Behind a sliding radar a small sprung wheel measures distance. Its arm hinges in this part. Datum: the hinge axis, along y; x to the rear, z up.

- Housing wall at x = -16, with M4 inserts at y = -24.5 and 15.5, z = 0.
- Arm: 10 mm thick (y = ±5), edges 7 mm above and below the axis, reaching 9 mm forward of it. A hub 8.6 mm across runs on to y = -14. It turns on a 5 mm pin.
- The arm must stop at 30° up and 30° down.
- A torsion spring sits round the hub. Its fixed leg stands upright to z = 17 and pushes forward against a face at x = -6.1.
- The wheel's barrel comes within 28 mm of the axis.
- Load: 32 N upward at the wheel, 45 mm from the axis.
- Wet sand must not jam it.
- Ten a year.

Sand decides the shape: the bracket is a roof with two cheeks, open below, so grains fall through and both stops are overhead.

The roof's underside is a vee with its point down, sloping 30° each way and 7 mm from the axis. The arm's top edge lies flat on one slope at each end of the swing, which spreads the load. A 32 N knock makes 1.44 N·m; with the contact centred some 12 mm along the arm, the stop takes 120 N and the pin 88 N. Even if one 5 mm cheek bears all of the pin's load, it sees 3.5 MPa, light work for PA12.

The cheeks leave 0.4 mm on each side of arm and hub. Beside the arm a pocket houses the spring, with a ledge for its leg. A 52 x 16 mm back plate, 4 mm thick, spreads the screws clear of the cheeks.

Such pockets are awkward to mill but simple to print. Afterwards both eyes are reamed in line to 5.1 mm.

The part in CadQuery (millimetres):

```python
"""Tail bracket. About the wheel arm's pivot. The vee under its roof ends the swing both ways; it is open below, so sand falls through."""

import math
import cadquery as cq

CLEAR = {3: 3.4, 4: 4.5, 5: 5.5, 6: 6.6}  # clearance holes
RADAR_X = -20
RADAR_L = 266
RADAR_TAIL = RADAR_X + RADAR_L / 2
ARM_X = 129
ARM_T = 10
ARM_R = 7
ARM_SWING = 30  # each way: the tyre reaches 25 below the skid, and gives way 20 above it
ARM_EYE = 5.1
ARM_PLAY = 0.4
ARM_HUB = (8.6, 9)
TAIL_CHEEK, TAIL_SCREWS, TAIL_BACK, TAIL_REACH, TAIL_TOP = 5, 40, 4, 14, 22
TAIL_GAP = (-ARM_T / 2 - ARM_HUB[1] - ARM_PLAY, ARM_T / 2 + ARM_PLAY)
TAIL_W, TAIL_Y = TAIL_GAP[1] - TAIL_GAP[0] + 2 * TAIL_CHEEK, sum(TAIL_GAP) / 2
SPRING_R = 5.5
SPRING_WIRE = 1.2


def side_view(y):
    """Sketch in x, z; extrudes toward -y."""
    return cq.Workplane("XZ", origin=(0, y, 0))


def end_view(x):
    """Sketch in y, z; extrudes toward +x."""
    return cq.Workplane("YZ", origin=(x, 0, 0))


back, foot, swing = RADAR_TAIL - ARM_X, -ARM_R - 2, math.radians(ARM_SWING)
wall, apex, slope, leg = back + TAIL_BACK, ARM_R / math.cos(swing), math.tan(swing), -SPRING_R - SPRING_WIRE / 2

body = (
    side_view(TAIL_Y + TAIL_W / 2)
    .polyline([(back, foot), (-foot, foot), (-foot, ARM_R), (TAIL_REACH, apex + TAIL_REACH * slope), (TAIL_REACH, TAIL_TOP), (back, TAIL_TOP)])
    .close()
    .extrude(TAIL_W)
    .faces("<Z").edges(">X").fillet(8)
    .faces(">Z").edges(">X").fillet(2)
    .faces(">Z").edges("<X").fillet(3)
)
vee = (
    side_view(TAIL_GAP[1])
    .polyline([(wall, foot), (TAIL_REACH, foot), (TAIL_REACH, apex + TAIL_REACH * slope), (0, apex), (wall, apex - wall * slope)])
    .close()
    .extrude(2 * TAIL_GAP[1])
)
# the spring's room, and the ledge for its leg
spring_room = (
    side_view(-TAIL_GAP[1])
    .polyline([(wall, foot), (TAIL_REACH, foot), (TAIL_REACH, TAIL_TOP - 3), (leg, TAIL_TOP - 3), (leg, ARM_R + 3), (wall, ARM_R + 3)])
    .close()
    .extrude(ARM_HUB[1])
)
plate = (
    end_view(back)
    .center(TAIL_Y, 0)
    .rect(TAIL_SCREWS + 12, 16)
    .extrude(TAIL_BACK)
    .edges("|X").fillet(6)
)
screws = (
    end_view(back)
    .pushPoints([(TAIL_Y - TAIL_SCREWS / 2, 0), (TAIL_Y + TAIL_SCREWS / 2, 0)])
    .circle(CLEAR[4] / 2)
    .extrude(TAIL_BACK)
)
pivot = side_view(TAIL_Y + TAIL_W / 2).circle(ARM_EYE / 2).extrude(TAIL_W)

result = body.cut(vee).cut(spring_room).union(plate).cut(screws).cut(pivot)
```
